Between the steel ring of a shock absorber's eye and the sleeve clamped by its bolt goes a bush that lets the eye turn 15° each way. It should pass no more than 4 Nm to the damper rod, and must need no clearance that could rattle. The ring is 18 mm wide. Its bore is 22 mm for 6 mm either side of the middle, then widens evenly to 24.5 mm at the faces. The sleeve is 14 mm across, 21 mm long, centred in the ring, and greased when fitted. The load is 1,800 N at rest and 6,000 N on a hard landing. Mud and water reach both ends. Two go into each of 100,000 units a year.

Turning without play calls for something soft that is squeezed in place. The bush is polyurethane of 75 Shore A, injection moulded. Its waist is 22.6 mm for the 22 mm bore, and its hole is 13.4 mm at the middle for the 14 mm sleeve, so it is pinched by 0.3 mm on each face. The flared ends lock it in the ring; in the mould, two slides form that waist. The hole opens by 0.15 mm a side towards each end as draft.

At 17 mm long it is moulded 0.5 mm short of each face of the ring, which leaves some room to bulge. Polyurethane hardly compresses, and the bush's 4,530 mm³ must go into 4,340 mm³ between ring and sleeve, so once squeezed it stands about 0.3 mm past each face. The sleeve stands 1.5 mm past, so the bush stays clear of what the sleeve is clamped to. It twists at about 0.5 Nm a degree and slips on the greased sleeve at about 3 Nm, below the limit. Between its rounded edges it bears on 15.4 mm of the sleeve, so the pressure is 1,800 / (14 × 15.4) = 8.3 MPa at rest and 28 MPa on a landing. That is high for so soft a grade, even confined, so it needs an endurance test.

The part in CadQuery (millimetres):

```python
"""Bush. Drawn as moulded: oversize in the ring, undersize on the sleeve."""

import cadquery as cq

RING_MOUTH = 24.5
RING_W = 18
RING_BORE, RING_LEAD = 22, 3  # the waist stiffens the ring and locks the bush in
SLEEVE_D = 14
BUSH_L, BUSH_GRIP, BUSH_DRAFT, BUSH_EDGE = 17, 0.3, 0.15, 0.8

inner, waist, end = SLEEVE_D / 2 - BUSH_GRIP, RING_BORE / 2 + BUSH_GRIP, BUSH_L / 2
profile = (
    cq.Sketch()
    .polygon([
        (inner, 0),
        (waist, 0),
        (waist, RING_W / 2 - RING_LEAD),
        (RING_MOUTH / 2 + BUSH_GRIP, end),
        (inner + BUSH_DRAFT, end),
        (inner, 0),
    ])
    .vertices(">Y")
    .fillet(BUSH_EDGE)
)
bush = (
    cq.Workplane("XZ")
    .placeSketch(profile)
    .revolve(360, (0, 0, 0), (0, 1, 0))
    .mirror("XY", union=True)
)

result = bush
```
